Over a servo's gears goes a cover that also mounts it in a model aircraft, 30,000 a year. From the underside's centre, y toward the output, it meets a 31×16 mm case at z 18.3, whose lip fits a 14×29 mm inside; four 1.6 mm screws rise to z 23.4 at (±5.85, ±13.35). It holds a 10×3 mm bearing at y 7.5, z 26.8–29.8, under 114 N; a 1.48 mm pin at y −0.9, top z 27.4, under 60 N, its gear recessed 5 mm wide to z 25.4; and a 1.18 mm pin at y −7.05, top z 27.3, gear top z 25.9. It presses bridge pads at (±5.75, −5.95), z 19.2, stops a 2.4 mm lug of 6.64 mm radius, top z 25.9, at ±95° under 0.41 N m, takes 4.4 mm grommets for a 2 mm plate at (±4, ±19.1), z 22, shows a 12×7.3 mm label, and clears an 8.4 mm horn hub from z 30.1.

Pins, bearing and stops must agree with each other, so one core forms them all, in moulded PBT-GF30 parted under the tabs.

The bearing seat is 9.98 mm, a light press, and ends in a shoulder with a 9 mm mouth that the horn hub enters. The pin seats are 0.01 mm over size, so the case slips on and off. The long pin's boss reaches into the gear's recess, which gives 1.55 mm of bearing length past the lead-in: 60 N / (1.55 × 1.48) is 26 MPa.

The stops are blocks 4 mm long joined to wall and roof, cored out from below to avoid a thick lump. Two slim posts reach down to clamp the bridge.

The tabs are 2 mm thick. Their holes open outward through 2.2 mm throats, so a rubber grommet can be pushed in from the end, and a rib stiffens each tab between its holes. Screws cut their own thread in 1.28 mm pilots.

CAD program (CadQuery, mm):

```python
"""Top case."""

import math
import cadquery as cq

LENGTH, WIDTH, HEIGHT = 31, 16, 30.7
WALL, CORNER_R, DRAFT = 1, 1, 0.5
UPPER_SEAM, SHOULDER_Z, PLATFORM_Z = 18.3, 27.3, 28.2
EDGE_R = 0.5
SLOPE_Y, SLOPE_DROP = -12.3, 1.5
PLATFORM_W, PLATFORM_R = 14, 0.9
LABEL_PLATFORM, OUTPUT_PLATFORM = (-12.2, -2.9), (-2, 14.4)
GROOVE_DEPTH = 0.35
LABEL_W, LABEL_L, LABEL_R, LABEL_T, LABEL_Y = 12, 7.3, 0.5, 0.2, -7.4
BOSS_FOOT_D, BOSS_TOP_D, BOSS_MOUTH_D = 13, 12.2, 9
TAB_SPAN, TAB_Z, TAB_T = 43.2, 22, 2
MOUNT_X, MOUNT_Y, MOUNT_D, MOUNT_THROAT = 4, 19.1, 4.4, 2.2
TAB_RIB_W, TAB_RIB_H, TAB_RIB_END = 0.9, 1.5, 20.6
TAB_EDGE_R, TAB_RIB_R, SEAM_BREAK = 0.2, 0.35, 0.1
CEILING_Z, VAULT_Z, VAULT_R = 26.4, 27, 5
ROOT_R = 0.3
SCREW_X = 5.85
SCREW_Y = 13.35
SCREW_PILOT = 1.28
PILOT_TOP = 25.9
TOP_POST_R = 1.4
PIN_BOSS_D, LEAD_IN, SEAT_MOUTH = 3.6, 0.3, 0.2
SEAT_PRESS = 0.02
SEAT_PLAY = 0.01
RIB_T = 0.8
FINE_MODULE, OUTPUT_MODULE = 0.3, 0.4  # 0.3 is the finest hob
# Gears as (module, teeth)
SECOND_PINION, THIRD_WHEEL = (FINE_MODULE, 9), (FINE_MODULE, 32)
THIRD_PINION, OUTPUT_WHEEL = (OUTPUT_MODULE, 10), (OUTPUT_MODULE, 32)


def centres(a, b):
    return a[0] * (a[1] + b[1]) / 2


OUTPUT_Y = 7.5
LONG_PIN_Y = OUTPUT_Y - centres(THIRD_PINION, OUTPUT_WHEEL)
SHORT_PIN_Y = LONG_PIN_Y - centres(SECOND_PINION, THIRD_WHEEL)
LONG_BORE = 1.5
SHORT_BORE = 1.2
BORE_PLAY = 0.02
LONG_PIN_D, LONG_PIN_L, LONG_PIN_Z = LONG_BORE - BORE_PLAY, 11.8, 15.6
SHORT_PIN_D, SHORT_PIN_L, SHORT_PIN_Z = SHORT_BORE - BORE_PLAY, 7.8, 19.5
PIN_END_PLAY, GEAR_END_PLAY, GEAR_GAP = 0.2, 0.15, 0.4  # the gap lies between all gears that overlap in plan and don't mesh
FIRST_FACE, SECOND_FACE, THIRD_FACE, OUTPUT_FACE = 1.2, 1.2, 1.8, 3
FIRST_Z = 17.1
SECOND_Z = FIRST_Z + FIRST_FACE + GEAR_GAP
THIRD_Z = SECOND_Z + SECOND_FACE + GEAR_GAP
OUTPUT_Z = THIRD_Z + GEAR_GAP
TRAIN_TOP = OUTPUT_Z + OUTPUT_FACE + GEAR_GAP + THIRD_FACE
THIRD_RECESS = 0.5
LONG_BOSS_Z, SHORT_BOSS_Z = TRAIN_TOP - THIRD_RECESS + GEAR_END_PLAY, TRAIN_TOP + GEAR_END_PLAY
CLAMP_X = 5.3
CLAMP_Y = 1.1
CLAMP_Z = 19.2
UPPER_BEARING = (6, 10, 3)
UPPER_BEARING_Z = 26.8
LUG_W, STOP_R, STOP_T, STOP_L, STOP_Z = 2.4, 5.25, 1.2, 4, OUTPUT_Z + OUTPUT_FACE + GEAR_GAP
STOP_ANGLE = 95
SCREWS = [(sx * SCREW_X, sy * SCREW_Y) for sx in (-1, 1) for sy in (-1, 1)]
POST_CORNERS = [(x + math.copysign(WALL, x), y + math.copysign(WALL, y)) for x, y in SCREWS]
ROOM_W, ROOM_L = WIDTH - 2 * WALL, LENGTH - 2 * WALL
LONG_SEAT_TOP, SHORT_SEAT_TOP = LONG_PIN_Z + LONG_PIN_L + PIN_END_PLAY, SHORT_PIN_Z + SHORT_PIN_L + PIN_END_PLAY


def at(x, y, z):
    """A level workplane with its origin at the point."""
    return cq.Workplane("XY", origin=(x, y, z))


def rounded_rect(width, length, r):
    return cq.Sketch().rect(width, length).vertices().fillet(r)


def cone(r0, r1, height, x, y, z):
    """An upright cone with the centre of its foot at the point."""
    return cq.Workplane(obj=cq.Solid.makeCone(r0, r1, height, cq.Vector(x, y, z), cq.Vector(0, 0, 1)))


def drafted_room(z0, z1, post_r):
    """The inside of the case, a rectangle less the four screw posts, as a solid that narrows from z0 to z1, as its core needs."""
    room = at(0, 0, z0).rect(ROOM_W, ROOM_L).extrude(z1 - z0, taper=DRAFT)
    grown = post_r + (z1 - z0) * math.tan(math.radians(DRAFT))
    post = rounded_rect(2 * (grown + WALL), 2 * (grown + WALL), grown)
    for x, y in POST_CORNERS:
        room = room.cut(at(x, y, z1).placeSketch(post).extrude(z0 - z1, taper=DRAFT))
    return room.faces(">Z").edges().fillet(ROOT_R)


plan = rounded_rect(WIDTH, LENGTH, CORNER_R)
case = (
    at(0, 0, TAB_Z).placeSketch(plan).extrude(SHOULDER_Z - TAB_Z, taper=DRAFT)
    .union(at(0, 0, TAB_Z).placeSketch(plan).extrude(UPPER_SEAM - TAB_Z, taper=DRAFT))
    .faces("<Z").edges().chamfer(SEAM_BREAK)
)
# Slope at the motor end
case = case.cut(
    cq.Workplane("YZ")
    .polyline([(SLOPE_Y, SHOULDER_Z), (-LENGTH / 2, SHOULDER_Z), (-LENGTH / 2, SHOULDER_Z - SLOPE_DROP)])
    .close()
    .extrude(WIDTH, both=True)
)
case = (
    case.edges()
    .filter(
        lambda e: e.BoundingBox().zmin > TAB_Z + TAB_T
        and (abs(e.Center().x) > WIDTH / 2 - CORNER_R or abs(e.Center().y) > LENGTH / 2 - CORNER_R)
    )
    .fillet(EDGE_R)
)
# Platforms for the label and the output bearing
for y0, y1 in (LABEL_PLATFORM, OUTPUT_PLATFORM):
    case = case.union(
        at(0, (y0 + y1) / 2, SHOULDER_Z)
        .placeSketch(rounded_rect(PLATFORM_W, y1 - y0, PLATFORM_R))
        .extrude(PLATFORM_Z - SHOULDER_Z, taper=5)
    )
case = case.faces(">Z").edges().fillet(0.25)
case = case.union(
    at(0, (LABEL_PLATFORM[1] + OUTPUT_PLATFORM[0]) / 2, SHOULDER_Z).box(
        PLATFORM_W - 2 * PLATFORM_R - 0.2,
        2 * PLATFORM_R,
        PLATFORM_Z - SHOULDER_Z - GROOVE_DEPTH,
        centered=(True, True, False),
    )
)
case = case.cut(
    at(0, LABEL_Y, PLATFORM_Z).placeSketch(rounded_rect(LABEL_W + 0.3, LABEL_L + 0.3, LABEL_R)).extrude(-LABEL_T)
)
case = case.union(cone(BOSS_FOOT_D / 2, BOSS_TOP_D / 2, HEIGHT - PLATFORM_Z, 0, OUTPUT_Y, PLATFORM_Z))
case = case.faces(">Z").edges().fillet(EDGE_R)

# Mounting tabs with open holes, and a rounded rib on each
tabs = (
    at(0, 0, TAB_Z).placeSketch(rounded_rect(WIDTH - 0.1, TAB_SPAN, CORNER_R)).extrude(TAB_T)
    .cut(at(0, 0, TAB_Z).rarray(2 * MOUNT_X, 2 * MOUNT_Y, 2, 2).circle(MOUNT_D / 2).extrude(TAB_T))
    .cut(at(0, 0, TAB_Z).rarray(2 * MOUNT_X, TAB_SPAN, 2, 2).rect(MOUNT_THROAT, MOUNT_D / 2).extrude(TAB_T))
    .faces(">Z").edges().fillet(TAB_EDGE_R)
)
root, top = LENGTH / 2 - EDGE_R, TAB_Z + TAB_T
ribs = (
    cq.Workplane("YZ")
    .workplane(offset=-TAB_RIB_W / 2)
    .polyline([(root, TAB_Z + WALL), (TAB_RIB_END, TAB_Z + WALL), (TAB_RIB_END, top + 0.4), (root, top + TAB_RIB_H)])
    .close()
    .extrude(TAB_RIB_W)
    .edges("|X")
    .edges(cq.selectors.NearestToPointSelector((0, TAB_RIB_END, top + 0.4)))
    .fillet(EDGE_R)
)
ribs = (
    ribs.edges()
    .filter(
        lambda e: abs(e.Center().x) > TAB_RIB_R
        and e.Center().y > LENGTH / 2
        and e.Center().z > TAB_Z + WALL + 0.1
    )
    .fillet(TAB_RIB_R)
    .mirror("XZ", union=True)
)
case = case.union(tabs).union(ribs)

# Gear room, which follows the slope and rises under the platforms
room = drafted_room(UPPER_SEAM, CEILING_Z, TOP_POST_R).cut(
    cq.Workplane("YZ")
    .polyline([(SLOPE_Y + 0.4, CEILING_Z), (-LENGTH / 2, CEILING_Z), (-LENGTH / 2, CEILING_Z - SLOPE_DROP - 0.2)])
    .close()
    .extrude(WIDTH, both=True)
)
room = room.union(
    at(0, (LABEL_PLATFORM[0] + OUTPUT_PLATFORM[1]) / 2, CEILING_Z)
    .placeSketch(rounded_rect(PLATFORM_W - 2 * WALL, OUTPUT_PLATFORM[1] - LABEL_PLATFORM[0] - 2 * WALL, VAULT_R))
    .extrude(VAULT_Z - CEILING_Z, taper=15)
)
case = case.cut(room)

# Posts that clamp the pin bridge, and the two end stops: boxes on wall and roof, cored from below
reach = (ROOM_W + WALL) / 2
stop = (
    at(0, 0, STOP_Z)
    .box(STOP_L, reach - STOP_R, VAULT_Z - STOP_Z, centered=(True, False, False))
    .cut(
        at(0, RIB_T, STOP_Z).box(
            STOP_L - 2 * STOP_T, reach - STOP_R, CEILING_Z - STOP_Z, centered=(True, False, False)
        )
    )
)
for side in (-1, 1):
    case = case.union(
        at(side * (CLAMP_X + reach) / 2, SHORT_PIN_Y + CLAMP_Y, VAULT_Z)
        .rect(reach - CLAMP_X, WALL)
        .extrude(CLAMP_Z - VAULT_Z, taper=DRAFT)
    )
    case = case.union(
        stop.translate((-side * (LUG_W + STOP_L) / 2, STOP_R, 0))
        .rotate((0, 0, 0), (0, 0, 1), side * STOP_ANGLE)
        .translate((0, OUTPUT_Y, 0))
    )

# Seats of the gear pins, the upper bearing and the screws
for y, d, z, seat_top in (
    (LONG_PIN_Y, LONG_PIN_D + SEAT_PLAY, LONG_BOSS_Z, LONG_SEAT_TOP),
    (SHORT_PIN_Y, SHORT_PIN_D + SEAT_PLAY, SHORT_BOSS_Z, SHORT_SEAT_TOP),
):
    case = (
        case.union(cone(PIN_BOSS_D / 2, PIN_BOSS_D / 2 + 0.4, VAULT_Z - z, 0, y, z))
        .cut(at(0, y, z).circle(d / 2).extrude(seat_top - z))
        .cut(cone(d / 2 + SEAT_MOUTH, d / 2, LEAD_IN, 0, y, z))
    )
seat_r = (UPPER_BEARING[1] - SEAT_PRESS) / 2
case = (
    case.cut(at(0, OUTPUT_Y, VAULT_Z).circle(seat_r).extrude(UPPER_BEARING_Z + UPPER_BEARING[2] - VAULT_Z))
    .cut(cone(seat_r + LEAD_IN, seat_r, LEAD_IN, 0, OUTPUT_Y, VAULT_Z))
    .cut(at(0, OUTPUT_Y, VAULT_Z).circle(BOSS_MOUTH_D / 2).extrude(HEIGHT - VAULT_Z))
)
for x, y in SCREWS:
    case = (
        case.cut(at(x, y, UPPER_SEAM).circle(SCREW_PILOT / 2).extrude(PILOT_TOP - UPPER_SEAM))
        .cut(cone(SCREW_PILOT / 2 + 0.2, SCREW_PILOT / 2, 0.5, x, y, UPPER_SEAM))
    )

result = case
```
